- Air or inert gas enters a vacuum oven at a hose connection on its rear cover. This line takes it on to the vent valve behind the front panel.
- Datum: the tube's seat in the valve. This compression port for 6 mm tube faces down, and its nut covers the last 16 mm of tube.
- Rear connection: compression port for 6 mm tube, facing forward. Its seat is 402 mm behind and 47 mm below the datum, in the same upright plane. Its nut covers 13 mm.
- The cabinet's floor is 90 mm below the datum.
- The valve is already in place when the line goes in through the open back. The rear cover follows, bringing its port with it.
- Clean, dry gas near atmospheric pressure, in a warm cabinet.
- 1,500 needed a year.

Both ports lie in one upright plane and face at right angles, so a single square bend joins them. The line is 6 x 1 mm stainless 304 tube, cut to length and bent. Cutting rings seal both ends, so it needs no welding and can be taken out again.

The bend's radius is 15 mm, 2.5 diameters, so the tube keeps its bore. The short leg is only 47 mm long. With this radius it keeps 32 mm of straight tube: 16 mm inside the valve's nut and 16 mm beyond it, so the ring bites on round, unbent tube.

The long leg runs level and straight for 387 mm to the rear. When the cover is offered up, its port slides on along this leg. The tube's underside stays 40 mm above the cabinet's floor.

The part in FreeCAD (millimetres):

```python
"""Barb line, from the vent valve to the hose connection at the rear.

x = 0 is the middle of the door, y = 0 the cabinet's front, z = 0 its mid-height; y runs to the rear, z up.
The datum, the tube's seat in the valve, is at (-355.5, 17, -166).
"""

import math

import FreeCAD as App
import Part
from FreeCAD import Vector

WIDTH = 711
DEPTH = 440
DOOR_W = 585
RIGHT = DOOR_W / 2
LEFT = RIGHT - WIDTH
COLUMN = (LEFT - RIGHT) / 2
VENT_Z = -141
VALVE_BALL = 17
VALVE_PORT = 25
SMALL_TUBE = 6
TUBE_WALL = 1
BEND_RATIO = 2.5
BARB_Z = -213
PORT_THREAD_L = 28
SOCKET_L = 7
PORT_END = DEPTH - PORT_THREAD_L
BARB_LINE = [
    Vector(COLUMN, VALVE_BALL, VENT_Z - VALVE_PORT),
    Vector(COLUMN, VALVE_BALL, BARB_Z),
    Vector(COLUMN, PORT_END + SOCKET_L, BARB_Z),
]
d = SMALL_TUBE

start, corner, end = BARB_LINE
r = BEND_RATIO * d
bend_start = corner + Vector(0, 0, r)
bend_end = corner + Vector(0, r, 0)
m = r * (1 - math.sqrt(0.5))
bend_mid = corner + Vector(0, m, m)

path = Part.Wire([
    Part.LineSegment(start, bend_start).toShape(),
    Part.Arc(bend_start, bend_mid, bend_end).toShape(),
    Part.LineSegment(bend_end, end).toShape(),
])


def sweep_circle(radius):
    profile = Part.Wire([Part.makeCircle(radius, start, corner - start)])
    return path.makePipeShell([profile], True, False)


line = sweep_circle(d / 2).cut(sweep_circle(d / 2 - TUBE_WALL))

result = line
Part.show(result)
```
